The inner part of a motor's stator core, which carries the coils, is a stack 75 mm long made of 150 equal sheets. This is the sheet.
1. The rotor is 100.4 mm across and needs a gap of 0.8 mm all round.
2. Twelve teeth, 30° apart. Each carries up to 1.6 mWb from the magnets, at up to 250 Hz. At peak torque the coils' current adds to this.
3. Coils are wound beforehand on formers and pushed on from outside. A former's opening is 14.9 mm wide at its narrowest, and it sits between radii 53.9 and 73.0 mm.
4. A yoke ring is shrunk over the teeth. It has flats at radius 73.08 mm with a tapered recess at each tooth: 11 mm wide at the flat, 8 at the bottom, 2 deep.
5. The stack must hold together before the yoke is on.
6. 1.8 million sheets a year.

Because the coils come from outside, the teeth must be open there and joined at the bore. The sheet is a star of twelve teeth round a 102 mm hole, which leaves the 0.8 mm gap. Bridges 6 mm long and 0.6 mm thick join the tips. They saturate near 2 T, so each shunts only 0.6 × 75 mm² × 2 T = 0.09 mWb.

The teeth are parallel and 14.7 mm wide, so a former slides on with 0.1 mm a side. The magnets' flux density is 1.6 mWb / (14.7 × 75 mm²) = 1.45 T, below saturation; at peak torque the coils' own flux brings the teeth near it. Each head ends at radius 73.1 mm with a tongue shaped like the recess, 0.02 mm proud of it, so that the shrunk yoke wedges tight.

At 1.8 million a year a progressive die is the way: M400-50A strip, 0.5 mm thick, bought with a bonding varnish that is baked to join the stack.

The part in CadQuery (millimetres):

```python
"""Tooth lamination. Twelve teeth, joined at their tips by bridges that saturate; the wound bobbins go on from outside."""

import math
import cadquery as cq

SHEET_T = 0.5
TEETH = 12
STATOR_BORE = 102
TOOTH_W = 14.7
TOOTH_FOOT = 53.8
TOOTH_HEAD = 73.1
BRIDGE_L, BRIDGE_T, TIP_T = 6, 0.6, 1.2
TONGUE = (11, 8, 2)


def polar(radius, angle):
    return radius * math.cos(math.radians(angle)), radius * math.sin(math.radians(angle))


def turned_by(point, angle):
    return polar(math.hypot(*point), math.degrees(math.atan2(point[1], point[0])) + angle)


TOOTH_ANGLES = [360 * k / TEETH for k in range(TEETH)]


def tongue(grip=0):
    """The right flank of the tapered tongue of the tooth on +y; with grip, that of its recess in the yoke."""
    root, tip, height = TONGUE
    return [(root / 2, TOOTH_HEAD - grip), (tip / 2, TOOTH_HEAD + height - grip)]


def all_round(half):
    """A counter-clockwise outline from the right half of what belongs to the tooth on +y."""
    whole = half + [(-x, y) for x, y in half[::-1]]
    return [turned_by(point, angle) for angle in TOOTH_ANGLES for point in whole]


TOOTH_TIP = [turned_by((-BRIDGE_L / 2, STATOR_BORE / 2 + t), -180 / TEETH) for t in (BRIDGE_T, TIP_T)]
STAR_OUTLINE = all_round([*TOOTH_TIP, (TOOTH_W / 2, TOOTH_FOOT - 0.4), (TOOTH_W / 2, TOOTH_HEAD), *tongue()])

sheet = (
    cq.Workplane("XY")
    .polyline(STAR_OUTLINE)
    .close()
    .moveTo(0, 0)
    .circle(STATOR_BORE / 2)
    .extrude(SHEET_T)
)

result = sheet
```
